A robot's wrist swings in a fork. A gearbox carries it on one side; on the other it needs a fixed pivot, which also lets a motor cable into the wrist. One is needed per robot, 300 a year.

The fork's cheek has a 92 mm bore, 10.5 mm deep, with twelve M4 threads on a 101 mm circle in a recess 111 mm across. From the recess's floor as zero, a ball bearing of 65 mm bore and 10 mm width sits 14 to 24 mm inward. Its outer ring is pressed into the wrist, and its inner ring must be free to float along the pivot. A cable plug about 20 mm across has to be passed through and screwed on by hand.

The wrist swings ±115°. When the forearm twists at full torque, 420 N m acts across two bearings 87 mm apart, which loads this one with up to 4.8 kN.

The pivot has to place a bearing true to a bore, so I turn it from C45 and finish the pilot and the bearing seat in one chucking.

The pilot is 91.96 mm across and 8 mm long, within the cheek's depth. Its 0.04 mm of play is the price of easy fitting. The seat is 64.985 mm, a sliding fit that lets the inner ring float. Its shoulder stops 1 mm short of the bearing, so the pivot never pushes the wrist sideways.

Fingers and plug need room, so the bore is 56 mm. That leaves 4.5 mm of wall under the bearing, which is ample: 4,800 N acting 11 mm from the step gives 53 N m, and the neck there has a section modulus of 18,000 mm³, so the stress is 3 MPa.

The flange is 110 mm across and 6 mm thick. Its twelve 4.5 mm holes are drilled on the mill.

The model, in build123d:

```python
"""Trunnion."""

import math
from functools import cache
from typing import NamedTuple
from build123d import *

PLAY = 0.04  # off the shaft, in a spigot or running fit
SLIDING = 0.015
LEAD = 0.5  # lead-in chamfers


class Thread(NamedTuple):
    pitch: float
    core: float
    clear: float
    head: float
    sink: float  # counterbore
    key: float


M = {3: Thread(0.5, 2.5, 3.4, 5.5, 6.5, 2.5), 4: Thread(0.7, 3.3, 4.5, 7, 8, 3), 5: Thread(0.8, 4.2, 5.5, 8.5, 10, 4),
     6: Thread(1, 5, 6.6, 10, 11, 5), 8: Thread(1.25, 6.8, 9, 13, 15, 6), 10: Thread(1.5, 8.5, 11, 16, 18, 8),
     12: Thread(1.75, 10.2, 13.5, 18, 20, 10), 16: Thread(2, 14, 17.5, 24, 32, 14)}


def on(way, x=0, y=0, z=0):
    """The plane through a point that faces along an axis, such as "-Y"."""
    normal = [(1 if way[0] == "+" else -1) * (way[1] == k) for k in "XYZ"]
    return Plane((x, y, z), x_dir=(0, 1, 0) if way[1] == "X" else (1, 0, 0), z_dir=normal)


def polar(radius, angle):
    return radius * math.cos(math.radians(angle)), radius * math.sin(math.radians(angle))


def ring(pcd, count, first=None):
    """A bolt circle; the first hole lies half a step off the x axis unless its angle is given."""
    return [polar(pcd / 2, (180 / count if first is None else first) + 360 * k / count) for k in range(count)]


class Reducer(NamedTuple):
    """Diameters with the heights between which they stand; z = 0 is the seat, +z the output side."""
    flange: tuple
    body: tuple
    output: tuple
    case_screw: int
    case_holes: list
    head_at: float
    out_screw: int
    out_holes: list
    out_deep: int
    bore: int
    dowel: int
    dowel_holes: list

    @property
    def face(self):
        return self.output[2]


REDUCERS = dict(
    J1=Reducer((250, 0, 20), (210, -8, 59), (170, -6, 68), 8, ring(232, 12), 20, 12, ring(130, 8), 22, 76, 10, ring(130, 1)),
    J2=Reducer((238, 0, 22), (200, -40, 32), (176, -38, 38), 8, ring(220, 16), 22, 10, ring(116, 16), 20, 38, 10, ring(72, 1)),
    J3=Reducer((183, 0, 16), (150, -38, 23), (134, -36, 28), 8, ring(167, 16), 16, 8, ring(88, 16), 17, 40, 8, ring(56, 1)),
    J4=Reducer((170, 0, 28), (170, 0, 28), (140, 6, 38), 6, ring(156, 12), 20, 8, ring(112, 8), 12, 58, 8, ring(112, 1)),
    J5=Reducer((110, -7, 0), (92, -11, 18), (76, -7, 21), 4, ring(101, 12), -7, 6, ring(50, 12, 0)[1:], 10, 28, 6, ring(50, 1, 0)),
    J6=Reducer((112, 0, 25), (80, -3, 25), (90, 4, 27), 4, ring(102, 8), 17, 4, ring(64, 8), 10, 24, 5, ring(64, 1)))
R1, R2, R3, R4, R5, R6 = REDUCERS.values()
J5_SEAT = 60
WRIST_SIDE = 47
J5_BEARING = (65, 85, 10)
TRUNNION_BORE, TRUNNION_T = 56, 6  # the J6 plug is screwed on through it
CUTS = []
DOWN = (Align.CENTER, Align.CENTER, Align.MAX)


def note(kind, name, at, **sizes):
    CUTS.append(dict(kind=kind, name=name, at=at, **sizes))


def sunk(at, points, d, depth, above=0):
    with Locations(at.offset(above)), Locations(*points):
        Cylinder(d / 2, depth + above, align=DOWN, mode=Mode.SUBTRACT)


def drill(name, at, points, d, depth, ream=False, above=0, through=True):
    note("drill", name, at, points=points, d=d, depth=depth, ream=ream, above=above, through=through)
    sunk(at, points, d, depth, above)


def spin(profile, at=Plane.XY, mode=Mode.ADD, rounds=()):
    """Revolves (radius, height) corners about the plane's normal; rounds are (corner number, radius)."""
    with BuildSketch(Plane(at.origin, x_dir=at.x_dir, z_dir=-at.y_dir)) as half:
        Polygon(*profile, align=None)
        for k, radius in rounds:
            fillet(half.vertices().sort_by_distance(profile[k])[0], radius)
    revolve(half.sketch, Axis(at.origin, at.z_dir), mode=mode)


def turn(profile):
    """A turned shape; its corners run out along the underside and up the outside, and the outer ones are broken."""
    broken = []
    for a, b, c in zip(profile[-1:] + profile, profile, profile[1:] + profile[:1]):
        back, on_ = (Vector(a) - Vector(b)).normalized(), (Vector(c) - Vector(b)).normalized()
        outer = b[0] > 0 and on_.cross(back).Z > 0.9
        broken += [tuple(Vector(b) + way * LEAD)[:2] for way in (back, on_)] if outer else [b]
    note("turn", "profile", Plane.XY, profile=broken)
    spin(broken)


@cache
def make_trunnion():
    hole, seat, pilot, rim = TRUNNION_BORE / 2, (J5_BEARING[0] - SLIDING) / 2, (R5.body[0] - PLAY) / 2, R5.flange[0] / 2
    shoulder, end = WRIST_SIDE - J5_SEAT, WRIST_SIDE - J5_SEAT - J5_BEARING[2] - 1  # the shoulder stays 1 off the bearing
    with BuildPart() as trunnion:
        turn([(hole, end), (seat, end), (seat, shoulder), (seat + 2, shoulder), (seat + 2, -8), (pilot, -8), (pilot, 0),
              (rim, 0), (rim, TRUNNION_T), (hole, TRUNNION_T)])
        drill("screws", on("+Z", z=TRUNNION_T), R5.case_holes, M[R5.case_screw].clear, TRUNNION_T)
    return trunnion.part


result = make_trunnion()
```
